On a locket's lid, two hinge tubes of 1.5 mm run straight past a curved wall and need support, and the same part must stop the lid when open. From the lid's centre and edge: the wall is an oval of 30 x 24.5 mm, and the hinge axis lies 13.05 mm out and 0.03 mm above the edge. The tubes run from 1.64 to 5.4 mm either side of the middle, with ends cut at 45 degrees that lengthen toward the lid. Between them the other half's tube, 3.2 mm long and also 1.5 mm thick, must turn freely on the same axis. At 185 degrees open the part meets a stop edge on the other half, 7 mm long, which lies 1.6 mm below the axis and 0.07 mm short of it. A thumb pressing 3 N, 25.6 mm from the axis, loads that stop with 48 N. It will be soldered near 700 °C; 10,000 a year, nickel-free.

The gap between a straight tube and an oval wall is flat-bottomed and grows toward the ends, so a flat plate with a hollowed side fills it. It is blanked from 0.8 mm brass and silver-soldered to wall and tubes.

The top face lies 0.8 mm below the axis, which leaves 0.05 mm under the tubes for solder. Under the other half's tube the same 0.05 mm is running room, so the middle of the plate is kept free of solder. The thickness then puts the lower edge 1.6 mm below the axis, level with the stop it has to meet.

For contact at 185 degrees each half turns 2.5 degrees past flat, so the heel ends 1.6 x tan 2.5° = 0.07 mm short of the axis. The heel runs the full width of the hinge and spreads the 48 N over all 7 mm of the mating edge.

The ends follow the tubes' 45 degree slant. They would taper to slivers against the wall, so every corner is rounded to 0.4 mm, and the plate comes out about 13.5 mm long.

CAD program (CadQuery, mm):

```python
"""Bearer."""

from math import cos, degrees, hypot, pi, radians, sin, tan
import cadquery as cq

LENGTH = 30
WIDTH = 24.5
TUBE_D = 1.5
SEAT_GAP = 0.05  # solder under a shell's own knuckles, and running room for the other's; a rod in the jig holds them so
AXIS_UP = 0.03  # above each shell's edge, so that the edges meet at the lip and cannot bind at the hinge
HINGE_LENGTH, SLANT = 10.8, 45  # between the slanted ends, on the axis
BEARER_SHEET = 0.8
BEARER_TIP_R = 0.4
SEAT_R = TUBE_D / 2 + SEAT_GAP
REACH = WIDTH / 2 + SEAT_R  # from the axis to a shell's centre; no seat is cut into the thin walls
FULL_OPEN = 185
HEEL = (SEAT_R + BEARER_SHEET) * tan(radians(FULL_OPEN - 180) / 2)  # each bearer ends this far short of the axis


def oval(inset=0):
    """Half axes of a shell's outline, inset from its outside."""
    return WIDTH / 2 - inset, LENGTH / 2 - inset


def hinge_plan(short):
    """Corners of the wedge between the hinge's slanted ends, in the lid; it ends so far short of the axis."""
    side = [(REACH - x, HINGE_LENGTH / 2 + x * tan(radians(SLANT))) for x in (2 * TUBE_D, short)]
    return [(x, -y) for x, y in side] + side[::-1]


def off_oval(t, distance):
    """Point so far outside the oval, square to it at the parameter t."""
    a, b = oval()
    nx, ny = b * cos(t), a * sin(t)
    n = hypot(nx, ny)
    return a * cos(t) + distance * nx / n, b * sin(t) + distance * ny / n


plan = hinge_plan(HEEL)
heel_x, heel_y = plan[2]

# The tip's round touches both the oval and the slanted end
ux, uy = sin(radians(SLANT)), cos(radians(SLANT))  # square to the slanted end, outward
low, high = 0, pi / 4
for _ in range(60):
    t = (low + high) / 2
    cx, cy = off_oval(t, BEARER_TIP_R)
    if (heel_x - cx) * ux + (heel_y - cy) * uy > BEARER_TIP_R:
        low = t
    else:
        high = t

on_oval = off_oval(t, 0)
on_slant = (cx + BEARER_TIP_R * ux, cy + BEARER_TIP_R * uy)
# Middle of the round, on the side away from the heel
mx = (on_oval[0] + on_slant[0]) / 2 - cx
my = (on_oval[1] + on_slant[1]) / 2 - cy
m = hypot(mx, my)
tip = (cx + BEARER_TIP_R * mx / m, cy + BEARER_TIP_R * my / m)

result = (
    cq.Workplane("XY", origin=(0, 0, AXIS_UP - SEAT_R))
    .ellipseArc(*oval(), -degrees(t), degrees(t), startAtCurrent=False)
    .threePointArc(tip, on_slant)
    .lineTo(heel_x, heel_y)
    .lineTo(heel_x, -heel_y)
    .lineTo(on_slant[0], -on_slant[1])
    .threePointArc((tip[0], -tip[1]), (on_oval[0], -on_oval[1]))
    .close()
    .extrude(-BEARER_SHEET)
    .edges("|Z and >X")
    .fillet(BEARER_TIP_R)
)
```
